- Top cover of a quadcopter drone; 100 a year. Flown outdoors in dry weather and sun.
- Datum: middle of the hull's rim, nose toward -y, z up from the rim.
- The rim's half-width is 21 mm at y = -189, 66 at -114, 69.5 at -88, 53 at 0, 52 from 28 to 66, 60 at 124 and 32 at 172.
- Four M3 threaded posts at (±32, ±147). The deck over them lies at z = -2.
- Electronics and their wires reach z = 37 within x = ±36 and y = ±60.
- A receiver post with a 24 mm foot stands on the cover at y = 128, on a level seat at z = 14. Two M2.5 screws come up into it at x = ±6, and its lead passes a slot 6 wide and 14.5 long.
- Part of the cooling air, about 5 m³/h in all, must enter through the cover near the nose.
- It comes off for service. The look should be distinctive.

It carries almost nothing, so it should be a thin shell, and the free curves at 100 a year point to sintered PA12. I print it standing on its nose and paint it black. The wall is 1.3 mm in cross-section, set 0.6 mm in from the hull's edge. Square to the surface it is thinner where the shell slopes along its length: about 1.05 mm where the middle panel falls to the rear flat, and 0.9 mm at the lip of the nose. Sintering still makes that.

Over the wires the middle panel rises to about 44 mm, which leaves 4 to 6 mm inside. It then falls to a flat at 14 mm for the receiver's post. Two horns beside that flat are styling.

Four bosses reach down to the deck, so the screws clamp on the frame and don't bend the shell. The front screws would look like accidents in the brow, so they sit in long, rimmed recesses that read as eyes. Two slots, 1.8 mm wide, in each cheek let air in. The wall is nearly 4 mm thick behind them, since they cut a thin shell near its edge.

The model, in CadQuery:

```python
"""Canopy."""

import math
import cadquery as cq

CORNERS = [(1, -1), (1, 1), (-1, 1), (-1, -1)]   # signs of x and y: front right, rear right, rear left, front left
PRINTED_HOLE = {2.5: 3, 3: 3.5, 4: 4.6}          # clearance holes in printed pieces, by screw size
HULL_Z = 247.5
HULL_H = 31.5
HULL_FLOOR = 1.5
NOSE_Y, TAIL_Y = -189, 172
HULL_NOSE = [(21, NOSE_Y), (29, -177.8), (66, -113.7)]
HULL_WAIST = [(69.5, -88), (66, -60), (57.5, -30), (53, 0), (52, 28)]
HULL_TAIL = [(52, 66), (52.8, 88), (56, 107), (60, 124.1), (32.3, TAIL_Y)]
PLATE_T = 2
BLOCK_H = 24
LOWER_Z = HULL_Z + HULL_FLOOR
BAY_Z = LOWER_Z + PLATE_T
UPPER_Z = BAY_Z + BLOCK_H
DECK_Z = UPPER_Z + PLATE_T
RIM_Z = HULL_Z + HULL_H
CANOPY_POSTS = [(sx * 32, sy * 147) for sx, sy in CORNERS]
CANOPY_WALL, CANOPY_INSET = 1.3, 0.6
CANOPY_NOSE = [(-188.4, (19.8, 4.2), (19.2, 5.8), (18.2, 6.7), (16.5, 7)),
               (-185, (20.3, 7.7), (19.7, 9.3), (18.7, 10.2), (17, 10.5)),
               (-177.8, (26, 11.3), (25.4, 12.9), (24.4, 13.8), (22.7, 14.1)),
               (-164.5, (36, 18), (35.4, 19.6), (34.4, 20.5), (32.7, 20.8)),
               (-137, (51, 19), (41, 25.5), (28, 33.3), (26.3, 34.5)),
               (-113.7, (64.5, 18.5), (52, 27.5), (31.5, 36.8), (29.8, 38))]
CANOPY_HEAD = [CANOPY_NOSE[-1],
               (-88, (68.3, 17), (54, 29), (34.5, 41), (32.8, 41.5)),
               (-60, (64, 18), (49.5, 36.5), (34.5, 45), (33, 43.2)),
               (-30, (55, 21), (47, 40.5), (34, 46.5), (32.6, 44)),
               (0, (51.5, 25), (46, 42), (33.5, 47), (32, 44.4)),
               (28, (51, 26), (46, 42.5), (33, 47), (31.5, 44.5))]
CANOPY_TAIL = [CANOPY_HEAD[-1],
               (66, (51.3, 27), (47, 41), (35, 44), (33, 42.5)),
               (88, (55, 27), (49, 37), (38, 37), (28, 28)),
               (107, (64, 27.5), (54, 34), (42, 31.5), (24, 14)),
               (115, (70, 25.5), (57, 33), (44, 30.5), (24, 14)),
               (124.1, (73, 25), (59, 31.5), (46, 29.5), (24, 14)),
               (143, (73, 23.5), (60, 29.5), (48, 27.5), (24, 14)),
               (158, (68, 22), (59, 26.5), (49, 25), (24.5, 10.3)),
               (171.4, (60, 19.5), (56, 22.7), (50, 22.4), (25, 7))]   # the two horns
REAR_DECK = CANOPY_TAIL[3][4][1]
SCREW_SEATS = {-1: 21, 1: 11}                    # front and rear screw seats over the rim
EYE_D, EYE_L, EYE_FLOOR, EYE_TURN, EYE_RIM_W, EYE_RIM_H = 6.6, 12, 24, 20, 1.2, 0.8
GILLS = [((1, 14.5), (22, 5.5)), ((10, 14.5), (31, 5.5))]   # ends of the cheek slots: along the wall from the cheek, height
GILL_W, GILL_PAD = 1.8, 4.6                      # the wall is thicker behind them
SEAM_Y, SEAM_X, SEAM_W, SEAM_DEPTH = -2, 34, 0.6, 0.3   # a fine seam across each shoulder, from the ridge down
PUCK_Y = 128
MAST_SCREW_X = 6
MAST_WAY_W, MAST_WAY_L = 6, 14.5                 # the mast is the receiver's post; this slot passes the plug of its lead


def rim_x(y):
    """Half the hull's width at one of the canopy's rows."""
    edge = HULL_NOSE + HULL_WAIST + HULL_TAIL
    (x0, y0), (x1, y1) = next(pair for pair in zip(edge, edge[1:]) if y <= pair[1][1])
    return x0 + (x1 - x0) * (y - y0) / (y1 - y0)


def canopy_section(row, wall):
    """The outline across the canopy at a row; with a wall, that of the room inside, which reaches below the rim."""
    y, *half = row
    points = [cq.Vector(x, z) for x, z in [(rim_x(y) - CANOPY_INSET, 0), *half, (0, half[-1][1])]]
    if wall:
        normals = [cq.Vector(a.y - b.y, b.x - a.x).normalized() for a, b in zip(points, points[1:])]
        moved = [p + (m + n) * (wall / (1 + m.dot(n))) for p, m, n in zip(points[1:], normals, normals[1:])]
        points = [cq.Vector(points[0].x + (wall + normals[0].y) / normals[0].x, -1), *moved]
        y += wall if row is CANOPY_NOSE[0] else -wall if row is CANOPY_TAIL[-1] else 0
    right, left = ([(s * p.x, p.y) for p in points[:5]] for s in (1, -1))
    return (
        cq.Workplane("XZ", origin=(0, y, 0))
        .moveTo(*right[0])
        .lineTo(*right[1])
        .spline(right[2:4], includeCurrent=True)
        .lineTo(*right[4])
        .lineTo(*left[4])
        .lineTo(*left[3])
        .spline([left[2], left[1]], includeCurrent=True)
        .lineTo(*left[0])
        .close()
        .val()
    )


def canopy_body(wall):
    """Faceted at the nose, the back and the tail; flowing over the head."""
    stretches = [(CANOPY_NOSE, True), (CANOPY_HEAD, False), (CANOPY_TAIL, True)]
    first, *rest = [cq.Solid.makeLoft([canopy_section(row, wall) for row in rows], ruled) for rows, ruled in stretches]
    return cq.Workplane(obj=first.fuse(*rest))


foot = DECK_Z - RIM_Z
eyes = [
    cq.Location((x, y, 0))
    * cq.Location((0, 0, 0), (0, 0, 1), -EYE_TURN if x > 0 else 180 + EYE_TURN)
    * cq.Location(((EYE_L - EYE_D) / 2 - 1, 0, 0))
    for x, y in CANOPY_POSTS if y < 0
]
cheeks = []
for side in (1, -1):
    cheek, chin = (cq.Vector(side * x, y, 0) for x, y in (HULL_NOSE[2], HULL_NOSE[1]))
    along = (chin - cheek).normalized()
    cheeks.append(cq.Plane(origin=cheek, xDir=along, normal=along.cross(cq.Vector(0, 0, 1))))


def eye_slots(z, margin):
    """Upright slots around both eyes, larger than the eyes by a margin."""
    return (
        cq.Workplane("XY", origin=(0, 0, z))
        .pushPoints(eyes)
        .slot2D(EYE_L + margin, EYE_D + margin)
        .extrude(20)
    )


def cheek_slot(plane, a, b, extra, width, depth):
    """A slot through a cheek from a to b, its ends moved out by half the extra length."""
    (ax, ay), (bx, by) = a, b
    return (
        cq.Workplane(plane)
        .center((ax + bx) / 2, (ay + by) / 2)
        .slot2D(math.hypot(bx - ax, by - ay) + extra + width, width, math.degrees(math.atan2(by - ay, bx - ax)))
        .extrude(depth, both=True)
    )


outside = canopy_body(0)

room = canopy_body(CANOPY_WALL)
a, b = (((p[0] + q[0]) / 2, (p[1] + q[1]) / 2) for p, q in zip(*GILLS))
for plane in cheeks:
    room = room.cut(cheek_slot(plane, a, b, 4, 3 * GILL_W + 3, GILL_PAD))
for x, y in CANOPY_POSTS:   # screw bosses
    seat = SCREW_SEATS[math.copysign(1, y)]
    room = (
        room
        .cut(cq.Workplane("XY", origin=(x, y, foot)).circle(3.4).extrude(50))
        .cut(cq.Workplane("XY", origin=(x, y, seat - 3)).circle(EYE_D / 2 + 1.5).extrude(30))
    )
room = room.cut(eye_slots(EYE_FLOOR - 2, 4.5))

rims = eye_slots(EYE_FLOOR, 1 + 2 * EYE_RIM_W).intersect(outside.translate((0, 0, EYE_RIM_H)))

seams = (
    cq.Workplane("XY", origin=(0, SEAM_Y, 0))
    .box(4 * SEAM_X, SEAM_W, 50, centered=(True, True, False))
    .cut(cq.Workplane("XY", origin=(0, SEAM_Y, 0)).box(2 * SEAM_X, SEAM_W, 50, centered=(True, True, False)))
    .cut(canopy_body(SEAM_DEPTH))
)

canopy = outside.union(rims).cut(room).cut(seams)
for x, y in CANOPY_POSTS:
    seat = SCREW_SEATS[math.copysign(1, y)]
    canopy = (
        canopy
        .union(cq.Workplane("XY", origin=(x, y, foot)).circle(3.4).extrude(-foot))
        .cut(cq.Workplane("XY", origin=(x, y, foot)).circle(PRINTED_HOLE[3] / 2).extrude(50))
        .cut(cq.Workplane("XY", origin=(x, y, seat)).circle(EYE_D / 2).extrude(30))
    )
canopy = canopy.cut(eye_slots(EYE_FLOOR, 1))
# two gills in each cheek let the cooling air in
for plane in cheeks:
    for a, b in GILLS:
        canopy = canopy.cut(cheek_slot(plane, a, b, 0, GILL_W, GILL_PAD + 1))
# the mast's seat
canopy = canopy.cut(
    cq.Workplane("XY", origin=(0, PUCK_Y, 0))
    .slot2D(MAST_WAY_L, MAST_WAY_W, 90)
    .pushPoints([(-MAST_SCREW_X, 0), (MAST_SCREW_X, 0)])
    .circle(PRINTED_HOLE[2.5] / 2)
    .extrude(REAR_DECK + 1)
)

result = canopy
```
